A small stepper motor with a lead screw moves the magnets in our pipetting head. It needs a mount on the front of an aluminium block.

Take the motor's axis on the block's front face as datum. The block has M3 threads 40 mm to the left and right of it, and the lead screw runs back through a hole in the block. The motor is 35.2 mm square, with a pilot of 22 mm diameter, 2 mm high, and four M3 threads, 4.5 mm deep, on a 26 mm square. The block ends 14 mm below the axis. Below that a moving plate passes 1 mm behind the line of the front face.

The screw pushes and pulls with up to 50 N. Room: 70 mm to each side, 60 mm up, 25 mm down. 400 a year, dry.

The motor's screws have to go in from the back, and the back lies on the block. So their heads must be flush. The mount reaches below the block, and its flat back clears the moving plate there by 1 mm. The heads settle the thickness: in 3 mm steel the countersinks are 1.7 mm deep and leave 1.3 mm under each head. An M3 x 6 screw then reaches 3 mm into the motor. The pilot, 2 mm high, stays within the plate.

It is one flat piece of DC01, 94 x 38 mm, laser-cut, with the four holes drilled and countersunk, then zinc plated. The central hole is 22.3 mm and centres the motor.

When the screw pulls the plate off the block, it bends between its two fixings: 50 N x 80 mm / 4 = 1,000 N mm. Beside the central hole 15.7 mm of width remains, which gives about 42 MPa. Soft sheet steel is enough.

The model, in OpenSCAD:

```openscad
// Magnet motor plate, drawn lying flat: its back, which bears on the block, is on z = 0, z points out to the motor, and y is up on the block.

$fn = 96;

PLATE = 3;
M_ROD_X = 40;
CLEAR = 3.4;  // M3
SUNK_D = 6.72;  // M3
eps = 0.01;


function square_of(side) = [for (x = [-1, 1], y = [-1, 1]) [x * side / 2, y * side / 2]];


module bore(points, d, depth) {
    for (p = points)
        translate([p[0], p[1], -eps])
            cylinder(d = d, h = depth + 2 * eps);
}


// For ISO 10642.
module countersink(points, depth, d = CLEAR, sunk_d = SUNK_D) {
    bore(points, d, depth);
    for (p = points)
        translate([p[0], p[1], -eps])
            cylinder(r1 = sunk_d / 2 + eps, r2 = d / 2, h = (sunk_d - d) / 2 + eps);
}


module holes(points, d) {
    for (p = points)
        translate(p)
            circle(d = d);
}


module rectangle_rounded(width, height, r) {
    offset(r = r)
        square([width - 2 * r, height - 2 * r], center = true);
}


module plate() {
    difference() {
        linear_extrude(PLATE)
            difference() {
                rectangle_rounded(2 * M_ROD_X + 14, 38, 3);
                holes([[0, 0]], 22.3);  // NEMA 14
                holes([for (side = [-1, 1]) [side * M_ROD_X, 0]], CLEAR);
            }
        countersink(square_of(26), PLATE);
    }
}

plate();
```
